Two of these members run along the upper edges of a test rig's bench and carry its base plate. 40 are needed a year.

Lengths are measured from one end.
- Two 30 x 30 legs stand under it, centred at 15 and 1,025 mm; its ends finish flush with them.
- Level cross members, 30 x 30, meet its inner side at 15, 495 and 1,025 mm.
- The legs and the middle cross member are held by 30 mm corner brackets with M6 screws for 8 mm slots. Their places must be adjustable.
- A 12 mm plate lies on top, with M6 countersunk holes on the centre line at 110, 390, 660 and 930 mm. It shares the bending.
- Worst load: 500 N downward at 525 mm.
- Each end is open to hands and takes a cover with one central M5 screw.
- Dry indoor hall.

Adjustable M6 joints on several sides call for a slotted section, so this is stock 30 x 30 profile in 6063-T6, sawn to 1,040 mm. That length ends flush with the outer faces of both legs. The slots take the plate's screws and the brackets anywhere along the rail, so no cross holes are drilled.

For strength, 500 N near the middle of a 1,010 mm span gives 500 x 1,010 / 4 = 126 N m. The section modulus is about 2.5 cm³, so the stress is about 50 MPa, well below yield. Stiffness is the weaker side: alone, the rail would sag about 4 mm, so it relies on the plate screwed along it.

The profile's 4.2 mm centre port is tapped M5, 12 mm deep, at both ends for the covers. Sawing and two tapped ends are the only work on the piece.

CAD program (build123d, mm):

```python
"""Bench side rail."""

import math
from collections import namedtuple
from build123d import *

CELL, CELL_R, PORT_D = 30, 2, 4.2
SLOT_W, SLOT_LIP, SLOT_INNER_W, SLOT_SIDE, SLOT_DEPTH = 8.2, 2.2, 16.5, 5.1, 9
PORT_TAP_DEPTH = 12
LEG_Y = (-265, 745)
SIDE_RAIL_L = LEG_Y[1] - LEG_Y[0] + CELL
LEAD_IN = 0.5
Metric = namedtuple("Metric", "pitch clear head key counterbore")
M = {3: Metric(0.5, 3.4, 5.5, 2.5, 6.5), 4: Metric(0.7, 4.5, 7, 3, 8), 5: Metric(0.8, 5.5, 8.5, 4, 10), 6: Metric(1, 6.6, 10, 5, 11), 8: Metric(1.25, 9, 13, 6, 14)}
COUNTERSINK_D = 13.4
DRILL_POINT = 0.3
Holes = namedtuple("Holes", "kind size face points depth through sink", defaults=(True, 0))
WAYS = {"+X": (1, 0, 0), "-X": (-1, 0, 0), "+Y": (0, 1, 0), "-Y": (0, -1, 0), "+Z": (0, 0, 1), "-Z": (0, 0, -1)}


def row(count, pitch, x=0):
    return [(x + (k - (count - 1) / 2) * pitch, 0) for k in range(count)]


def level(spots, z, x=0, y=0):
    return [(x + u, y + v, z) for u, v in spots]


def profile_section(cells):
    """Outline, voids and screw ports of a slotted profile one cell wide in x and one or two in y."""
    floor = SLOT_INNER_W / 2 - (SLOT_DEPTH - SLOT_SIDE)
    flank = [(SLOT_W / 2, 0), (SLOT_W / 2, SLOT_LIP), (SLOT_INNER_W / 2, SLOT_LIP), (SLOT_INNER_W / 2, SLOT_SIDE), (floor, SLOT_DEPTH)]
    slot = [(-s, depth) for s, depth in flank] + flank[::-1]
    corners = []
    for (c, s), count, reach in zip(((1, 0), (0, 1), (-1, 0), (0, -1)), (1, cells) * 2, (cells, 1) * 2):
        side = [(middle + u, depth - reach * CELL / 2, 0) for middle, _ in row(count, CELL) for u, depth in slot]
        corners += [(c * u - s * v, s * u + c * v, r) for u, v, r in side + [(count * CELL / 2, -reach * CELL / 2, CELL_R)]]
    quarter = [(CELL / 2 - SLOT_LIP, SLOT_SIDE - 0.5), (SLOT_INNER_W / 2 + 0.5, SLOT_SIDE - 0.5), (floor, SLOT_DEPTH)]
    half = quarter + [(-x, y) for x, y in reversed(quarter)]
    return corners, [half + [(-x, -y) for x, y in half]] * (cells - 1), [(0, y) for y, _ in row(cells, CELL)]


def rounded(corners):
    """For each corner of an outline: where its arc starts and ends, and its radius, which is negative where the outline turns right."""
    for before, (x, y, *r), after in zip(corners[-1:] + corners[:-1], corners, corners[1:] + corners[:1]):
        a, b = math.atan2(y - before[1], x - before[0]), math.atan2(after[1] - y, after[0] - x)
        turn, r = math.remainder(b - a, math.tau), r[0] if r else 0
        cut = r * math.tan(abs(turn) / 2)
        yield (x - cut * math.cos(a), y - cut * math.sin(a)), (x + cut * math.cos(b), y + cut * math.sin(b)), math.copysign(r, turn)


HANGING = (Align.CENTER, Align.CENTER, Align.MAX)


def sketch(corners, plane=Plane.XY):
    arcs = list(rounded(corners))
    with BuildSketch(plane) as drawn:
        with BuildLine():
            for (start, end, r), (following, _, _) in zip(arcs, arcs[1:] + arcs[:1]):
                if r:
                    RadiusArc(start, end, -r)
                if math.dist(end, following) > 1e-6:
                    Line(end, following)
        make_face()
    return drawn.sketch


def drill(patterns):
    for kind, size, face, points, depth, through, sink in patterns:
        with Locations(*[Plane(point, z_dir=WAYS[face]).location for point in points]):
            if kind == "countersink":
                CounterSinkHole(M[size].clear / 2, COUNTERSINK_D / 2, depth, 90)
            elif sink:
                CounterBoreHole(M[size].clear / 2, M[size].counterbore / 2, sink, depth)
            else:
                Hole((M[size].clear if kind == "clear" else size) / 2, depth)
            if kind == "bore":
                Cone(size / 2, size / 2 + LEAD_IN, LEAD_IN, align=HANGING, mode=Mode.SUBTRACT)
            if kind in ("drill", "tap", "ream") and not through:
                d, deep = (size, depth) if kind == "drill" else pilot_hole(kind, size, depth)
                Hole(d / 2, deep)
                with Locations((0, 0, -deep)):
                    Cone(0, d / 2, DRILL_POINT * d, align=HANGING, mode=Mode.SUBTRACT)


def pilot_hole(kind, size, depth):
    """Diameter and depth of the drilled hole under a blind thread or dowel seat."""
    return (round(size - M[size].pitch + 0.01, 1), depth + 3 * M[size].pitch) if kind == "tap" else (size - 0.2, depth + 2)


def port_holes(cells, length):
    return [Holes("tap", 5, face, level(profile_section(cells)[2], z), PORT_TAP_DEPTH) for face, z in (("-Z", 0), ("+Z", length))]


cells = 1
length = SIDE_RAIL_L
holes = port_holes(1, SIDE_RAIL_L)

corners, voids, ports = profile_section(cells)
with BuildPart() as profile:
    with BuildSketch():
        add(sketch(corners))
        for void in voids:
            Polygon(*void, align=None, mode=Mode.SUBTRACT)
        with Locations(*ports):
            Circle(PORT_D / 2, mode=Mode.SUBTRACT)
    extrude(amount=length)
    drill(holes)

result = profile.part
```
